- This part holds a lead screw and its stepper motor in line, and mounts them on a disc drive's chassis.
- Datum: spindle axis, x along the screw; chassis face z = 0, with the screw below it. Sizes in mm.
- Screw axis: y 38, z -5.5.
- End bearing: 3.4 spigot, 5.8 flange, flange seat at x 7.61, facing the motor.
- Motor: 15 in diameter, front face at x 64.6, with a boss of 4.94 diameter. It must be fixed permanently.
- Chassis: M2 threads at (13.2, 42.4) and (59.6, 42.4); pegs 2.0 in diameter, 0.5 high, at (20, 42.4) and (53, 42.4). It is open above the screw's path.
- A moving rack passes above the chassis face, out to y 37.3.
- The pickup's outer stop is at x 63.69, and takes 7.5 N.
- The screw is preloaded endwise with about 2.2 N.
- 500,000 a year.

Two separate bearing holders would each add their own error to the screw's line. One folded sheet carries both holes, and the endwise preload closes within it.

I use 0.91 mm galvanised steel from a progressive die: a web on the chassis and a leg bent down at each end. The holes are 3.5 mm for the bearing, which is heat-staked, and 5.0 mm for the motor's boss. Steel lets the motor be welded to its leg.

Between the legs the web starts at y 38, which leaves 0.7 mm to the rack. The motor's leg is the wider, 13.8 mm against 9.7 mm, and its inner face is the pickup's outer stop.

One peg fits a round 2.1 mm hole and the other a slot 2.6 mm long, so the pegs' spacing can vary a little. Beside the bearing's leg the web steps back 0.4 mm from the bend, so that bending can't tear it.

The part in CadQuery (millimetres):

```python
"""Motor bracket."""

import math

import cadquery as cq

SHEET, BEND = 0.91, 0.8
PEG_D = 2
BRACKET_SCREWS = [(13.2, 42.4), (59.6, 42.4)]
BRACKET_PEGS = [(20, 42.4), (53, 42.4)]
FEED_Y, FEED_Z, LEG_XS, BRACKET_EDGE = 38, -5.5, (6.7, 64.6), 45.4
CAN_BOSS = 5
BEARING_HOLE = 3.5


def outline(plane, *corners):
    """A sheet through the corners, rounded where they have a radius."""
    sheet = cq.Workplane(plane).polyline([c[:2] for c in corners]).close().extrude(SHEET)
    for x, y, radius in (c for c in corners if len(c) == 3):
        corner = plane.toWorldCoords((x, y, SHEET / 2))
        sheet = sheet.edges(cq.selectors.NearestToPointSelector(corner.toTuple())).fillet(radius)
    return sheet


def bend(x, side, near, far):
    """A quarter turn down from the sheet's edge at x, towards side (-1 or 1)."""
    outer, diagonal = BEND + SHEET, math.sqrt(0.5)
    return (
        cq.Workplane("XZ", origin=(x, far, -BEND))
        .moveTo(0, BEND)
        .lineTo(0, outer)
        .threePointArc((side * outer * diagonal, outer * diagonal), (side * outer, 0))
        .lineTo(side * BEND, 0)
        .threePointArc((side * BEND * diagonal, BEND * diagonal), (0, BEND))
        .close()
        .extrude(far - near)
    )


a, b, near = LEG_XS[0] + SHEET + BEND, LEG_XS[1] - SHEET - BEND, 31.6

base = outline(
    cq.Plane.XY(),
    (a, near), (a + 0.2, near), (a + 0.2, 35.2), (10.7, FEED_Y, 0.6), (60.8, FEED_Y, 0.6), (b - 0.2, 36.1), (b - 0.2, near), (b, near),
    (b, BRACKET_EDGE), (61.7, BRACKET_EDGE, 0.6), (61.7, 48.4, 1), (57.6, 48.4, 1), (57.6, BRACKET_EDGE, 0.8), (15.5, BRACKET_EDGE, 0.6),
    (15.5, 48.4, 1), (11.3, 48.4, 1), (11.3, 46, 0.6), (8.8, BRACKET_EDGE, 0.8), (8.8, 42), (a, 41.3),
)
# round lobe on the far edge
lobe = (
    cq.Workplane("XY", origin=(36.5, 42.8))
    .moveTo(4.8, 0)
    .threePointArc((0, 4.8), (-4.8, 0))
    .close()
    .extrude(SHEET)
)
screw_holes = cq.Workplane("XY").pushPoints(BRACKET_SCREWS).circle(1.1).extrude(SHEET)
peg_slot = cq.Workplane("XY").center(*BRACKET_PEGS[0]).slot2D(PEG_D + 0.6, PEG_D + 0.1).extrude(SHEET)
peg_hole = cq.Workplane("XY").center(*BRACKET_PEGS[1]).circle(PEG_D / 2 + 0.05).extrude(SHEET)
result = base.union(lobe).cut(screw_holes).cut(peg_slot).cut(peg_hole)

for x, side, left, far, hole, below, near_radius, far_radius in (
    (a, -1, LEG_XS[0], 41.3, BEARING_HOLE, 3.6, 3, 2),
    (b, 1, LEG_XS[1] - SHEET, BRACKET_EDGE, CAN_BOSS, 5.5, 2, 3),
):
    plane = cq.Plane.YZ(origin=(left, 0, 0))
    bottom = FEED_Z - below
    leg = outline(plane, (near, -BEND), (near, bottom, near_radius), (far, bottom, far_radius), (far, -BEND))
    leg = leg.cut(cq.Workplane(plane).center(FEED_Y, FEED_Z).circle(hole / 2).extrude(SHEET))
    result = result.union(bend(x, side, near, far)).union(leg)
```
